Two side members, 210 mm apart, carry the cross axis of an engraver's gantry, and we need the right-hand one, 200 a year. From the middle of its foot, with x to the rear and y up, it is screwed with M5 to the carriage at x −35, −15, 15 and 35 (the inner two into slot nuts), to the end of a 20 x 60 mm beam at x 92, y 130, 150 and 170, and to two 12 mm guide rods, 214 mm long, at x 60, y 116 and 184; at x 60, y 150 the 8 mm lead screw passes out to a hand knob through an 8 x 19 x 6 mm ball bearing, which the knob presses inward with up to 120 N. Cutting pushes the pair sideways with 30 N at the height of the screw.

The cross axis sits 60 mm behind the foot's middle, so the plate leans back from an 80 mm wide foot. It is milled from 10 mm 6061, which suits an outline with many holes in one plane.

Sideways stiffness decides the thickness. Level with the middle of the window, 47 mm of width is left, so I = 47 × 10³ / 12 = 3,900 mm⁴. With both ends held square, 15 N a side moves the top 15 × 150³ / (12 × 69,000 × 3,900) = 0.016 mm. The 43 mm window takes out about 39 g.

The rods stand in pockets 12 mm across and 2 mm deep on the inner face, which makes up their 214 mm. The bearing's seat is 6 mm deep and opens outward, with a 16 mm hole behind it, so its shoulder takes the knob's push.

The two inner foot holes are spot-faced 1 mm, which lets a 14 mm screw reach right through its slot nut.

The model, in CadQuery:

```python
"""Right upright."""

import cadquery as cq

PLATE = 10
EDGE = 0.5  # chamfer on plate edges and lead-in at seats
CLEAR = {3: 3.4, 4: 4.5, 5: 5.5, 6: 6.6}
SPOT_FACE = (9, 1)  # hidden by the head, it lets a stock M5 x 14 pass right through its slot nut
CELL = 20
ROD_D = 12
ROD_POCKET = 2
BEARING_D, BEARING_W = 19, 6  # 698, shut in between its seat's shoulder and the knob
SEAT_GRIP, SEAT_SHOULDER = 0.01, 1.5  # M7: a tighter seat would pinch the balls
SPACER_L = 60
FOOT_SLOT_HOLES = [(-15, 0), (15, 0)]
FOOT_PLATE_HOLES = [(s * (SPACER_L + PLATE) / 2, 0) for s in (-1, 1)]
UPRIGHT_OUTLINE = [(-40, -10, 5), (40, -10, 5), (102, 115, 5), (102, 193, 5), (50, 193, 3), (32.5, 157, 3), (32.5, 86, 10), (-2, 86, 35), (-40, 10, 3)]  # corners and their radii
WINDOW, WINDOW_D = (16, 46), 43
X_AXIS = (60, 150)  # on the upright
X_RODS = [(0, -34), (0, 34)]
BEAM = (92, X_AXIS[1])
BEAM_HOLES = [(BEAM[0], BEAM[1] + k * CELL) for k in (-1, 0, 1)]


def rounded_plate(corners, thick=PLATE):
    """A plate with an outline through corners (x, y, radius)."""
    blank = cq.Workplane("XY").polyline([c[:2] for c in corners]).close().extrude(thick)
    for x, y, r in corners:
        blank = blank.edges(cq.selectors.NearestToPointSelector((x, y, thick / 2))).fillet(r)
    return blank


# About the middle of the foot screws; x runs to the rear, z to the right.
side = (
    rounded_plate(UPRIGHT_OUTLINE)
    # window, bearing seat and rod pockets
    .faces(">Z").workplane(origin=(*WINDOW, PLATE))
    .hole(WINDOW_D)
    .faces(">Z").workplane(origin=(*X_AXIS, PLATE))
    .hole(BEARING_D - SEAT_GRIP, BEARING_W)
    .faces("<Z").workplane(origin=(*X_AXIS, 0))
    .pushPoints(X_RODS).hole(ROD_D, ROD_POCKET)
    # edges broken on both faces, with the lead-ins
    .faces("<Z or >Z").edges().chamfer(EDGE)
)

# bearing shoulder and rod screws
side = (
    side.faces(">Z").workplane(origin=(*X_AXIS, PLATE))
    .hole(BEARING_D - 2 * SEAT_SHOULDER)
    .faces(">Z").workplane(origin=(*X_AXIS, PLATE))
    .pushPoints(X_RODS).hole(CLEAR[5])
)

# foot and beam screws
side = (
    side.faces(">Z").workplane(origin=(0, 0, PLATE))
    .pushPoints(FOOT_PLATE_HOLES + BEAM_HOLES).hole(CLEAR[5])
    .faces(">Z").workplane(origin=(0, 0, PLATE))
    .pushPoints(FOOT_SLOT_HOLES).cboreHole(CLEAR[5], *SPOT_FACE)
)

result = side
```
